Body of a robot wrist, 400 a year. Pitch axis y and tool axis x cross at the origin. It swings ±120° between fork faces at y = -25.5 and 22.5.

- Pitch gear output: Ø29, face at y = 15, eight M3 threads on Ø18, 8.3 N m at peak. The gear's fixed ring, Ø36, starts at y = 22.
- Other side: a 25 × 32 × 4 bearing on a fixed Ø25 journal that reaches in to y = -17.
- Tool gear unit: Ø40 body from x = 17, Ø43 flange from x = 29.5, four M2.5 threads in its back at y = ±9, z = ±15.
- Two mitre gears, 21.4 mm across, mesh about the origin, with their backs at y = -17 and x = 17.
- Air at 6 bar arrives in a Ø3 floating pipe along y, sealed by an O-ring under a pressed Ø8 × 2.6 ring, and leaves in a Ø3 pipe along x.
- Origins: with the tool pitched 90° toward -z, a Ø3 pin through the fork enters the housing from the -y side, at the housing's own x = 18.4, z = -16.9. A spot on the nose's -y side, at x = 26.5, marks the tool's zero.

Bores on two crossing axes must meet for the mitre gears to run well. Nearly every surface gets machined anyway, so I mill the housing from a block of 6061-T6 instead of casting it.

It spans y = -24 to 21, which leaves 1.5 mm to each fork face and 1 mm to the pitch gear's fixed ring. The gears run in two 23 mm bores, 0.8 mm clear all round. Both bores stop 6 mm short of the centre. The solid corner left there holds the pipe's gland, and two small drillings meet in it to turn the air from y to x.

Only four of the pitch gear's eight threads lie clear of the gears. They carry 8.3 / (4 × 0.009) = 230 N each, which M3 screws hold by friction. Their heads go in from the bearing side through 6 mm holes.

The tool unit's screws come from behind, through 5 mm holes, so the nose stays a 43 mm cylinder, flush with the unit's flange but for a flat 0.5 mm deep at y = 21.

Those screws pull the unit's back onto the floor at x = 17. The unit is 12.5 mm long behind its flange. In a bore of just that depth the flange would meet the end of the nose at the same moment, and either might land first. So the nose ends at x = 29.4, 0.1 mm short of the flange, and only the back seats.

The part in build123d (millimetres):

```python
"""Wrist housing. J5 is the pitch gear and J6 the tool gear; the far side is +y. The swivel head is the ring pressed in over the O-ring."""

from collections import namedtuple
from math import acos, atan2, cos, pi, radians, sin, tan
from build123d import *

CLEAR = {2: 2.4, 2.5: 2.9, 3: 3.4, 4: 4.5, 5: 5.5}
LEAD_IN = 0.5
PRESS = 0.03
BEARING_PRESS = 0.02
DECK_SEAT = 130
HUB_Y = (-31, 25)
ORIGIN_PINS = {"J1": (4, 79, 180), "J2": (4, 38, -25), "J3": (4, 38, -25), "J5": (3, 25, -42.5)}
ELBOW_R = 32.5
NECK_X = 68.5
NECK_R = 30.5
WRIST_R, WRIST_Y, NOSE_D, NOSE_X = 22.5, (-24, 21), 43, 29.4  # the nose ends 0.1 short of the J6 unit's flange, so that only the unit's back seats
DRUM_R, DRUM_Y, DRUM_BLEND, DRUM_SWEEP = 18.5, (-15, 16), 10, 200  # the waist between its discs has square corners
WRIST_BEARING = (25, 32, 4)
SHAFT_BEARING = (8, 16, 5)
CARTRIDGE_ROOM, GEAR_ROOM, CENTRE_BLOCK, WRIST_SCREW_SEAT = (29, 7.5), 23, 6, -1
NOSE_SCREWS = (30, 18)
NOSE_SCREW_SEAT = 11.5
NOSE_HOLE = 3.1
NOSE_HEADS = 5
NOSE_NOTCH = -2.5
MITRE_BACK = 17
PIPE_D, PIPE_WALL, PIPE_START, PIPE_WAY, PIPE_CLEAR, PIPE_FLOAT, PIPE_PORT = 3, 0.5, 2.5, 4.2, 3.5, 0.2, 2.2
SWIVEL_HEAD = (8, 2.6)
FLANGE_Z = (36, 40, 45)


def far(x, y, z=0):
    """A place that looks to the far side."""
    return Pos(x, y, z) * Rot(-90, 0, 0)


def near(x, y, z=0):
    return Pos(x, y, z) * Rot(90, 0, 0)


def front(x, y=0, z=0):
    return Pos(x, y, z) * Rot(0, 90, 0)


def rear(x, y=0, z=0):
    return Pos(x, y, z) * Rot(0, -90, 0)


def below(x=0, y=0, z=0):
    return Pos(x, y, z) * Rot(180, 0, 0)


def up(z):
    return Pos(0, 0, z)


def circle(at, pcd, count, start=0):
    """Places on a bolt circle."""
    return [at * Rot(0, 0, start + 360 * k / count) * Pos(pcd / 2, 0) for k in range(count)]


def grid(at, a, b):
    return [at * Pos(i * a / 2, j * b / 2) for i in (-1, 1) for j in (-1, 1)]


ORIGIN = Location()
Reducer = namedtuple("Reducer", "size ratio grams out_d race body_d start flange_d flange gear_d length bolts out_bolts sunk shaft bore")
REDUCERS = {
    "J1": Reducer(20, 80, 1380, 70, 26, 68, 18, 90, (18, 34), 68, 38, (84, 8, 3), (62, 8, 3), False, 32, 24),
    "J2": Reducer(20, 120, 770, 54, 13, 67, 3.5, 80, (20, 26), 66, 32, (74, 8, 3), (34, 6, 5), False, 12, 0),
    "J3": Reducer(17, 100, 590, 48, 12, 60, 3.5, 73, (18, 24), 59, 30, (67, 8, 3), (30, 6, 4), False, 10, 0),
    "J4": Reducer(14, 50, 380, 40, 9, 50, 2.5, 2 * NECK_R, (2.5, 8.5), 50, 30.5, (55, 8, 2.5), (28, 6, 3), True, 20, 14),
    "J5": Reducer(11, 50, 190, 29, 13, 36, 7, 47.5, (14.5, 18), 40, 33.5, (44, 8, 2), (18, 8, 3), False, 6, 0),
    "J6": Reducer(11, 50, 140, 35, 6, 40, 0.5, NOSE_D, (0.5, 6.5), 40, 19, (35, 4, 2.5), (13, 4, 3), False, SHAFT_BEARING[0], PIPE_WAY),
}
J2_OUT, J3_OUT, J4_OUT, J5_OUT, J6_OUT = HUB_Y[1] - 2, ELBOW_R - 2, NECK_X + 2, 15, FLANGE_Z[0]
OUTPUT_AT = {"J1": up(DECK_SEAT), "J2": far(0, J2_OUT), "J3": far(0, J3_OUT), "J4": rear(J4_OUT), "J5": far(0, J5_OUT), "J6": below(z=J6_OUT)}
NOSE_MARK, NOSE_SPOT = near(26.5, -NOSE_D / 2), (2, 0.2)


def drawn_round(circles, inset=0):
    """The outline drawn anticlockwise round circles (x, y, radius); a negative radius is a hollow."""
    rounds = []
    for x, y, r, *least in circles:
        grow = max(least[0] - (r - inset), 0) if least else 0  # a fourth number, not used here, is the least radius of a square rear corner
        rounds.append((Vector(x + grow, y - grow * (1 if y > 0 else -1)), r - inset + grow))
    ways = [atan2((b - a).Y, (b - a).X) - acos(round((ra - rb) / (b - a).length, 9)) for (a, ra), (b, rb) in zip(rounds, rounds[1:] + rounds[:1])]
    arcs = []
    for (centre, r), start, end in zip(rounds, ways[-1:] + ways, ways):
        turn = (end - start) % (2 * pi) - (2 * pi if r < 0 else 0)
        arcs.append([centre + Vector(cos(start + turn * f), sin(start + turn * f)) * r for f in (0, 0.5, 1)])
    with BuildSketch() as outline:
        with BuildLine():
            for arc, following in zip(arcs, arcs[1:] + arcs[:1]):
                ThreePointArc(*arc)
                if (following[0] - arc[2]).length > 1e-4:
                    Line(arc[2], following[0])
        make_face()
    return outline.sketch


def slab(outline, y0, y1, edge=0, ends=(0, -1), at=ORIGIN):
    """An outline in the link's side view, from y0 to y1, with the edges of those ends rounded."""
    with BuildPart() as body:
        extrude(near(0, y1) * outline, y1 - y0)
        if edge:
            fillet([e for k in ends for e in body.faces().sort_by(Axis.Y)[k].edges()], edge)
    return at * body.part


def block(x, y, z, edge=0, along=None, at=ORIGIN):
    """A box between these limits, with all its edges rounded, or those along one axis."""
    with BuildPart() as body:
        with Locations((min(x), min(y), min(z))):
            Box(abs(x[1] - x[0]), abs(y[1] - y[0]), abs(z[1] - z[0]), align=Align.MIN)
        if edge:
            fillet(body.edges().filter_by(along) if along else body.edges(), edge)
    return at * body.part


def both(half):
    return -half, half


def turned(*profile):
    """A solid of revolution about z from corners (diameter, z); a third number chamfers the corner, or rounds it if negative."""
    with BuildPart() as body:
        with BuildSketch(Plane.XZ) as section:
            Polygon(*[(d / 2, z) for d, z, *_ in profile], align=None)
            for d, z, size in (corner for corner in profile if len(corner) == 3):
                corner = section.vertices().sort_by_distance((d / 2, z, 0))[0]
                chamfer(corner, size) if size > 0 else fillet(corner, -size)
        revolve(axis=Axis.Z)
    return body.part


def disc(d, z0, z1, bore=0):
    return turned((bore, z0), (d, z0), (d, z1), (bore, z1))


def cut(tool, places=(ORIGIN,)):
    add([at * tool for at in places], mode=Mode.SUBTRACT)


def point(d):
    """Height of a 118 degree drill point."""
    return d / 2 / tan(radians(59))


def drilled(places, d, depth):
    """Holes from each place into the work: through, or flat-bottomed."""
    cut(disc(d, -depth, 0), places)


def blind(places, d, depth):
    cut(turned((0, 0), (d, 0), (d, -depth), (0, -depth - point(d))), places)


def seat(at, d, depth, lead_in=LEAD_IN):
    """A bore with its lead-in."""
    cut(turned((0, 0), (d + 2 * lead_in, 0), (d, -lead_in), (d, -depth), (0, -depth)), [at])


def arc_slot(r, width, middle, sweep):
    with BuildSketch() as slot:
        SlotArc(Edge.make_circle(r, start_angle=middle - sweep / 2, end_angle=middle + sweep / 2), width)
    return slot.sketch


def origin_hole(joint, face, turn=0):
    _, r, angle = ORIGIN_PINS[joint]
    return face * Rot(0, 0, angle + turn) * Pos(r, 0)


def output_bolts(joint, z=0):
    pcd, count, _ = REDUCERS[joint].out_bolts
    return circle(OUTPUT_AT[joint] * up(z), pcd, count, 180 / count)


def nose_screws(x):
    return grid(rear(x), *NOSE_SCREWS)


def wrist_screws(z=0):
    """The four of the J5 unit's eight threads that lie clear of the gears."""
    return [at for at in output_bolts("J5", z) if at.position.X < 0]


def gland_seat(at, shoulder, depth):
    """Cuts the seat of a swivel head, the shoulder that keeps the pitch pipe in, and the air's way on"""
    drilled([at], *SWIVEL_HEAD)
    drilled([at], PIPE_CLEAR, shoulder)
    blind([at], PIPE_PORT, depth)


j5, j6 = REDUCERS["J5"], REDUCERS["J6"]
with BuildPart() as housing:
    add(slab(drawn_round([(0, 0, WRIST_R), *[(WRIST_R + 0.8, z, 0.2) for z in both(NOSE_D / 2 + 0.3)]]), *WRIST_Y))
    add(front(0) * disc(NOSE_D, WRIST_R - 2, NOSE_X))
    split(bisect_by=Plane(far(0, WRIST_Y[1])), keep=Keep.BOTTOM)
    cut(slab(arc_slot(DRUM_R + DRUM_BLEND, 2 * DRUM_BLEND, 180, DRUM_SWEEP), *DRUM_Y))
    seat(near(0, WRIST_Y[0]), WRIST_BEARING[1] - BEARING_PRESS, WRIST_BEARING[2])
    drilled([near(0, WRIST_Y[0])], *CARTRIDGE_ROOM)
    drilled([near(0, WRIST_Y[0])], GEAR_ROOM, -WRIST_Y[0] - CENTRE_BLOCK)
    seat(front(NOSE_X), j6.body_d, NOSE_X - MITRE_BACK)
    drilled([front(NOSE_X)], GEAR_ROOM, NOSE_X - CENTRE_BLOCK)
    seat(far(0, WRIST_Y[1]), j5.out_d, WRIST_Y[1] - J5_OUT)
    drilled(wrist_screws(), CLEAR[3], J5_OUT - WRIST_SCREW_SEAT)
    drilled(wrist_screws(WRIST_SCREW_SEAT - J5_OUT), 6, MITRE_BACK)
    drilled(nose_screws(NOSE_SCREW_SEAT), NOSE_HOLE, MITRE_BACK - NOSE_SCREW_SEAT)
    drilled(nose_screws(-DRUM_R), NOSE_HEADS, DRUM_R + NOSE_SCREW_SEAT)
    for _, y, z in (at.position for at in nose_screws(0)):  # takes off the feather edge over each mouth
        cut(block((-DRUM_R, NOSE_NOTCH), (y - NOSE_HEADS / 2, y + NOSE_HEADS / 2), (z, 2 * z)))
    gland_seat(near(0, -CENTRE_BLOCK), CENTRE_BLOCK - PIPE_START + PIPE_FLOAT, CENTRE_BLOCK + 1.2)  # the air turns the corner here
    drilled([front(CENTRE_BLOCK)], PIPE_D - PRESS, CENTRE_BLOCK - PIPE_START)
    drilled([front(CENTRE_BLOCK)], PIPE_D - 2 * PIPE_WALL, CENTRE_BLOCK)
    blind([origin_hole("J5", near(0, WRIST_Y[0]))], ORIGIN_PINS["J5"][0], 4)
    blind([NOSE_MARK], *NOSE_SPOT)

result = housing.part
```
